Sixteen magnets are glued round a steel rotor hub in two rows of eight, and this part shows each one its place. The hub is 60 mm across and 65 long. A magnet is 21 mm wide, 31.5 long, 4.8 thick in the middle and 1.9 at its edges. The part sits midway along the hub, between the rows, with at most 2 mm between them. A groove in the hub, 3 mm wide and 1.2 deep, runs in from one end; its full width stops 0.8 mm past the middle, and a round end of radius 1.5 follows. It sets the angle, and lies midway between two magnets. Glass tape is wound over the magnets at radius 34.8, so nothing may stand above that. The rotor turns at 3,000 rpm beside a winding at 145 °C. Each motor has two hubs, so we need 6,000.

Placing magnets by hand against loose spacers is slow and uneven, so one moulding does it: a ring with eight fingers on each side. PPS with 40% glass keeps its shape near the hot winding.

The ring is 1.6 mm thick. Twice 31.5 plus 1.6 makes 64.6, which leaves 0.2 mm at each end of the hub if the ring sits midway. The ring is 67 mm across, below the tape at 69.6. Its 60.1 bore slides over the hub.

The fingers are 6 mm long, enough to guide a magnet without filling the glue gap along its whole length. Each gap between them is 21.1 mm wide, so a magnet has 0.05 mm of play on either side. The fingers end at 65 mm diameter. A small key, 2.9 wide and 1 deep, runs down the hub's groove and sets the angle. Alone it wouldn't set the station: its square corners would run 0.38 mm into the groove's round end, which leaves 31.32 mm for a 31.5 mm magnet, so that row would stand 0.18 mm past the hub's end. So a nose with a round tip stands 1.45 mm out from the ring's face and meets the end of the groove, 1.5 mm away; the ring then stops within 0.05 mm of its place. The nose is only 1.8 wide, because the magnets' edges are 2.1 mm apart there and reach over the groove; so it passes between them and joins the finger above it. Each face of the ring has a nose, so the ring can go on either way round.

CAD program (CadQuery, mm):

```python
"""Magnet cage. A ring between two rows of magnets: each magnet butts on it, between two fingers."""

import cadquery as cq

MOULD_DRAFT = 1
POLES = 8
HUB_D = 60
MAGNET_W = 21
MAGNET_T = 4.8
CAGE_D, CAGE_T, CAGE_PLAY, FINGER_D, FINGER_L = 67, 1.6, 0.05, 65, 6
CAGE_KEY_W = 3
CAGE_KEY_H = 1.2
CAGE_NOSE_W, CAGE_NOSE_L = 1.8, 1.45  # passes between the magnets' edges, and stops on the groove's round end

bore = HUB_D / 2 + CAGE_PLAY
ring = cq.Workplane("XY").circle(CAGE_D / 2).circle(bore).extrude(CAGE_T)
key = (
    cq.Workplane("XY")
    .center(HUB_D / 2, 0)
    .rect(2 * CAGE_KEY_H - 0.4, CAGE_KEY_W - 2 * CAGE_PLAY)
    .extrude(CAGE_T)
)

finger_profile = (
    cq.Sketch()
    .circle(FINGER_D / 2)
    .circle(bore, mode="s")
    .parray(HUB_D / 2, 180 / POLES, 360, POLES)
    .rect(2 * MAGNET_T, MAGNET_W + 2 * CAGE_PLAY, mode="s")
    .reset()
    .clean()
)
fingers = (
    cq.Workplane("XY", origin=(0, 0, CAGE_T))
    .placeSketch(finger_profile)
    .extrude(FINGER_L, taper=MOULD_DRAFT / 2)
)

# a nose on each face, under the finger
nose = (
    cq.Workplane(cq.Plane(origin=(HUB_D / 2 - CAGE_KEY_H + 0.2, 0, CAGE_T / 2), xDir=(0, 0, 1), normal=(1, 0, 0)))
    .slot2D(CAGE_T + 2 * CAGE_NOSE_L, CAGE_NOSE_W)
    .extrude(CAGE_KEY_H)
)

result = (
    ring.union(key)
    .union(fingers)
    .union(fingers.mirror("XY", (0, 0, CAGE_T / 2)))
    .union(nose)
)
```
